Eight sprung fingers side by side carry the 1000 A of one switch pole. This one takes its eighth from two flexible braids to a silver-alloy tip.

Datum: the finger's pivot pin, contacts closed.
- Pin 7.9 mm in diameter; fingers at 7.6 mm pitch, with 2.6 mm spacers between.
- Tip: 5 × 8 mm, its back 12 mm behind the pin and its middle 32 above.
- Two springs, 5.5 mm across, press rearward 25 and 34 mm above the pin, on a face 3 mm in front of it. They give the tip at least 73 N.
- Two 25 mm² braids arrive from below, centred 2 mm in front of the pin and ending 27 mm under it, in a room 13 deep and 7 wide.
- Open, the finger rocks 7° until it rests on a ledge 11.5 mm in front of the pin and 15 below.
- A comb with 5.4 mm slots guides it 41 to 42.5 mm above the pin.
- Round the pin, the carrier's hollow is 23.1 mm across.
- Fault: 65 kA for 1 s through the pole.
- 48,000 a year.

125 A continuously and 8 kA for a second call for plain conductive copper, and 48,000 a year pay for a blanking die. So the finger is one flat 5 mm blank of copper ETP with every function in its outline; only the pin's hole is reamed afterwards. It is silvered.

- The blade is 15 mm deep at the tip. Round the 8 mm hole a 22 mm hub leaves 7 mm of copper on each side, and turns freely in the carrier's hollow.
- The tail ends in a tang 4 mm thick, with a braid brazed along each side. Solder could melt in a fault. At the tang's root the density is 125 / (4 × 5) = 6.3 A/mm², but only for about a millimetre before the braids share the current. A tang of 6 mm would be too thick for the braids' room: it would leave each of them 3.5 × 7 = 24.5 mm², less than its 25 mm² of copper even without voids. Beside the 4 mm tang, each compacted braid fills 79% of 4.5 × 7 = 31.5 mm².
- A rounded heel on the front edge meets the ledge after 7° of rocking, so the finger needs no separate stop.
- The head rises 46 mm above the pin, 3.5 mm past the comb, and has 0.2 mm of play on each side there.

CAD program (CadQuery, mm):

```python
"""Main finger. Its head stands in the comb."""

import math
import cadquery as cq

UPPER_BAR = (138, 182)
FINGER_PIN = (120, 150)
CARRIER_LEDGE = 108.5
FINGER_T = 5
FINGER_BACK = -3
FINGER_HEAD = 46
TIP_T = 3
FINGER_ROCK = 7
FINGER_TAIL = (-2, -26)
FINGER_HUB = 22
TANG_T = 4
TANG_L = 8
PIN_D = 8


def polar(center, radius, degrees):
    """The place at a radius and an angle from a center."""
    a = math.radians(degrees)
    return (center[0] + radius * math.cos(a), center[1] + radius * math.sin(a))


def hull(a, ra, b, rb):
    """A closed outline around two rounds, with sides tangent to both."""
    way = math.degrees(math.atan2(b[1] - a[1], b[0] - a[0]))
    spread = math.degrees(math.acos((ra - rb) / math.dist(a, b)))
    return (
        cq.Workplane("YZ")
        .moveTo(*polar(a, ra, way - spread))
        .lineTo(*polar(b, rb, way - spread))
        .threePointArc(polar(b, rb, way), polar(b, rb, way + spread))
        .lineTo(*polar(a, ra, way + spread))
        .threePointArc(polar(a, ra, way + 180), polar(a, ra, way - spread))
        .close()
    )


# About its pin, as it stands when closed.
seat = UPPER_BAR[0] - 2 * TIP_T - FINGER_PIN[0]
tail_y, tail_z = FINGER_TAIL
blade = (
    cq.Workplane("YZ")
    .polyline([
        (tail_y - 5, tail_z),
        (tail_y + 5, tail_z),
        (8, 0),
        (seat, 24),
        (seat, FINGER_HEAD),
        (FINGER_BACK, FINGER_HEAD),
        (FINGER_BACK, 0),
        (-7, -5),
    ])
    .close()
    .extrude(FINGER_T)
    .edges(cq.selectors.NearestToPointSelector((FINGER_T / 2, seat, 24)))
    .fillet(8)
    .edges("|X").edges(">Z")
    .fillet(3)
)

# The braids are brazed to the tang on its tail.
tang = cq.Workplane("YZ").center(*FINGER_TAIL).rect(TANG_T, 2 * TANG_L).extrude(FINGER_T)
hub = cq.Workplane("YZ").circle(FINGER_HUB / 2).extrude(FINGER_T)

# When it has rocked open, its heel meets the carrier's ledge.
heel_y, heel_z = CARRIER_LEDGE + 3 - FINGER_PIN[0], -15
heel = polar((0, 0), math.hypot(heel_y, heel_z), math.degrees(math.atan2(heel_z, heel_y)) + FINGER_ROCK)
heel_web = hull((-2.5, -4), 8, heel, 3).extrude(FINGER_T)


def is_corner(edge):
    """Sharp corners only: not the ends of the head's rounds or of the heel's tangent side."""
    c = edge.Center()
    return c.z < 20 and not (c.y < -9 and c.z < -4)


result = (
    blade.union(tang).union(hub).union(heel_web)
    .edges("|X").filter(is_corner)
    .fillet(0.9)
    .faces(">X").workplane(origin=(0, 0, 0))
    .hole(PIN_D)
)
```
